We need a pivot between a push strut and the brush deck of a floor scrubber. The strut ends in a brass yoke 24 mm in diameter with a 14 mm bore along its axis, so the pivot bears only in its two walls. A 6 mm hole crosses it.

The yoke stands between two stainless brackets, each 4 mm thick, with reamed 6 mm holes. Their outer faces are 32.4 mm apart and the yoke is centred between them. The strut's actuator can push or pull with 1,000 N at most. The joint swings about 8 degrees each time the deck lifts, many times a day, wet with detergent and never greased. Service staff must be able to take it apart. Quantity: 300 a year.

The joint runs dry in stainless holes, where a stainless pin could gall, so the pin is brass, turned from bar.

Its diameter is 5.96 mm, a running fit in the 6 mm holes. The actuator's 1,000 N reaches it through the yoke's walls, centred 9.5 mm from the middle, and leaves through the brackets at 14.2 mm. Bending is 500 × 4.7 = 2,350 N mm, which gives 113 MPa on this section. Half-hard brass bears that. Shear over two sections is 18 MPa.

A head 12 mm across and 3 mm thick stops one end. At the other a groove, 5 mm in diameter and 0.8 wide, takes a standard retaining clip, so the pin comes out without force. Head and groove are 32.6 mm apart, which leaves 0.2 mm of play over the brackets. The tip has a 0.5 mm chamfer to find the holes.

The part in OpenSCAD (millimetres):

```openscad
// Strut pin.

$fn = 96;

PLATE = 4;  // stainless sheet of chassis, deck and brackets
YOKE_D = 24;
YOKE_CHEEK = YOKE_D / 2 + 0.2 + PLATE / 2;
d = 6;
grip = 2 * YOKE_CHEEK + PLATE + 0.2;
groove = 5;
width = 0.8;

r = d / 2 - 0.02;
end = -grip - width - 2;

// A body of revolution about z from (radius, z) corners.
module turned(profile) {
    rotate_extrude()
        polygon(profile);
}

turned([
    [0, end],
    [r - 0.5, end],
    [r, end + 0.5],
    [r, -grip - width],
    [groove / 2, -grip - width],
    [groove / 2, -grip],
    [r, -grip],
    [r, 0],
    [r + 3, 0],
    [r + 3, 2.5],
    [r + 2.5, 3],
    [0, 3]
]);
```
